Every digit of a child's prosthetic hand swings on a 3 mm stainless axle, and this part is the bearing between that axle and the digit's printed ABS lug. The lug is 9.6 mm wide in a 10 mm slot and has a 4.2 mm hole, which runs 6.4 mm from one face to the floor of a recess where a return spring sits; at that face the hole may be opened to 6 mm across, 1 mm deep. On the four fingers the axle is pushed in from that side, the tendon loads the bearing with up to 90 N while the digit turns 60 to 90°, sweat reaches it, and 250 are needed a year.

Brass runs well on stainless steel, stands sweat and is quick to turn, so the bush is C360 bar, cut in one chucking with the flange outward.

The bore is 3.1 mm, which leaves 0.1 mm of play on the axle. A 0.4 mm chamfer at its mouth guides the axle in, so 6 mm of length bears: 90 / (3 × 6) = 5 MPa, a light load for brass.

The outside is 4 mm across in the 4.2 mm hole, which leaves 0.1 mm all round for adhesive. Pressing it in could split the printed layers.

A flange, 5.2 mm wide and 0.7 mm thick, sinks level with the lug's face. It sets the depth and puts metal against the side of the slot. The bush is 6.4 mm long, so its other end is level with the recess's floor and leaves the spring its room.

CAD program (OpenSCAD, mm):

```openscad
// Lug bush.

$fn = 96;

bond = 0.2;
bush_d = 4.2;
bush_bore = 3.1;
bush_l = 6.4;
bush_lead = 0.4;
bush_flange_d = 5.2;
bush_flange_t = 0.7;

r = (bush_d - bond) / 2;
bore = bush_bore / 2;
flange = bush_flange_d / 2;

module bush() {
    rotate_extrude()
        polygon([
            [bore, bush_lead],
            [bore + bush_lead, 0],
            [flange, 0],
            [flange, bush_flange_t],
            [r, bush_flange_t],
            [r, bush_l - bush_lead / 2],
            [r - bush_lead / 2, bush_l],
            [bore, bush_l]
        ]);
}

bush();
```
